- Job: keeps the hard root of a powered thumb off the skin at the base of the patient's thumb.
- Neighbour: a flat plastic face about 17 mm wide. From the datum at the thumb's root it runs from x -0.5 back to x -17, where it has rounded corners.
- A screw with a 4.2 mm head enters this face at x -12.8, on the centre line. Its head lies in a recess 4.8 mm wide. It must come out when the thumb is changed, with this part left on.
- Load: a blocked thumb turns its root with 0.35 N m. The thumb's only strap is 76 mm away, so the root presses on the hand with about 5 N.
- Sweat and disinfectant wipes.
- 200 a year.

About 5 N on some 240 mm2 is only 0.02 MPa, so a thin soft layer is enough. I use 2 mm closed-cell foam, which doesn't take up sweat, with an adhesive back.

It is laser-cut from sheet, 16.5 x 16.8 mm, and covers nearly the whole face, because a wide bare rim would press into the thumb. The corners have a 4 mm radius, so that they follow the face's rounded end and are slow to peel.

A 5.5 mm hole sits over the screw. It clears the head by 0.65 mm and the recess by 0.35 mm all round, and leaves 1.45 mm of foam behind it. A hole no larger than the head would leave 2.1 mm there, but it is too tight: the head would have no clearance, and the foam's sticky rim would overhang the recess by 0.3 mm all round, where the head would catch it and could peel it or drag it in when the screw goes back.

The part in FreeCAD (millimetres):

```python
"""Saddle liner."""

import FreeCAD as App
import Part
from FreeCAD import Vector

COLLAR_W = 16.8
ANCHOR_X = -12.8
STRIP_TAIL = -17
LINER_T = 2
SADDLE_X, SADDLE_R = (STRIP_TAIL, -0.5), 4  # the floor of the thumb's socket rides on the thumb's base
SADDLE_HOLE = 5.5  # clears the screw's head, 4.2 wide, and its recess, 4.8 wide


def make_saddle_liner():
    liner = Part.makeBox(SADDLE_X[1] - SADDLE_X[0], COLLAR_W, LINER_T, Vector(SADDLE_X[0], -COLLAR_W / 2, 0))
    corners = [e for e in liner.Edges if abs(e.CenterOfMass.z - LINER_T / 2) < 1e-6]
    liner = liner.makeFillet(SADDLE_R, corners)
    hole = Part.makeCylinder(SADDLE_HOLE / 2, LINER_T + 2, Vector(ANCHOR_X, 0, -1))
    return liner.cut(hole)


result = make_saddle_liner()
Part.show(result)
```
